In the front frame of a six-rotor drone, box members 50 mm high lie between two deck plates, and some of them stop short of each other. This piece bridges the gaps and passes lift across them as vertical shear, up to 310 N at each. The decks take the bending.

It works in two kinds of place, on the left and on the right:
- along the flank of an arm box, whose end stops about 32 mm short of the nose box's side;
- along the inner face of a side beam, whose end stops about 44 mm short of an arm box's flank.

In both, the face ahead stands 18° off square to the piece, and the gap is taken along the middle of a piece 20 mm wide; against the lapped face it is 3 mm longer. Allow 0.1 mm for adhesive. One M5 bolt through both decks must pass through the piece without crushing it. One design should serve all four places. 160 a year, in a wet bay.

I saw it from 6061-T6 box tube, 50 × 20 × 2 mm. The 50 mm side fills the space between the decks, and two standing walls carry the shear. One end is cut 18° off square to meet the face ahead. The other is square, because nothing touches it.

At 66 mm along its middle it laps the arm box by about 34 mm and the beam by about 22. Over the shorter lap, 310 N on 22 × 50 mm is only 0.3 MPa in the adhesive. The angled end works harder: there the same 310 N crosses the cut edges of the two standing walls, 2 × 2 × 50 mm / cos 18° = 210 mm², at 1.5 MPa. That is still little for a structural epoxy, which bears some 15 MPa in shear.

The bolt passes halfway along. Its hole is 5.5 mm in one wall and 8.2 mm in the opposite one, which lets in an 8 mm tube that takes the clamp force. Turned upside down, the piece fits the other hand, so one saw stop and one drill jig cover left and right. It is tumbled and anodised before bonding.

The model, in FreeCAD:

```python
"""Front web."""

import math
import FreeCAD as App
import Part
from FreeCAD import Vector

CLEAR = {3: 3.4, 4: 4.5, 5: 5.5, 6: 6.6}  # clearance holes
FRONT_SWEEP = 18
BOX = 50
BOX_WALL = 2
WEB_W, WEB_L = 20, 66
CRUSH_D = 8


def box_bar(start, end, width, mitre=0):
    """Box tube along X; a mitre moves its start forward on the left."""
    slant = width / 2 * math.tan(math.radians(mitre))
    corners = [(start - slant, -width / 2), (end, -width / 2), (end, width / 2), (start + slant, width / 2)]
    points = [Vector(x, y, -BOX / 2) for x, y in corners]
    bar = Part.Face(Part.makePolygon(points + points[:1])).extrude(Vector(0, 0, BOX))
    inner_w, inner_h = width - 2 * BOX_WALL, BOX - 2 * BOX_WALL
    return bar.cut(Part.makeBox(end - start + width, inner_w, inner_h, Vector(start - width, -inner_w / 2, -inner_h / 2)))


def hole(d, start, end, x, y):
    return Part.makeCylinder(d / 2, end - start, Vector(x, y, start))


sweep = FRONT_SWEEP

web = box_bar(0, WEB_L, WEB_W, -abs(sweep))
web = web.cut(hole(CLEAR[5], -BOX, 0, WEB_L / 2, 0))
web = web.cut(hole(CRUSH_D + 0.2, 0, BOX, WEB_L / 2, 0))

result = web
Part.show(result)
```
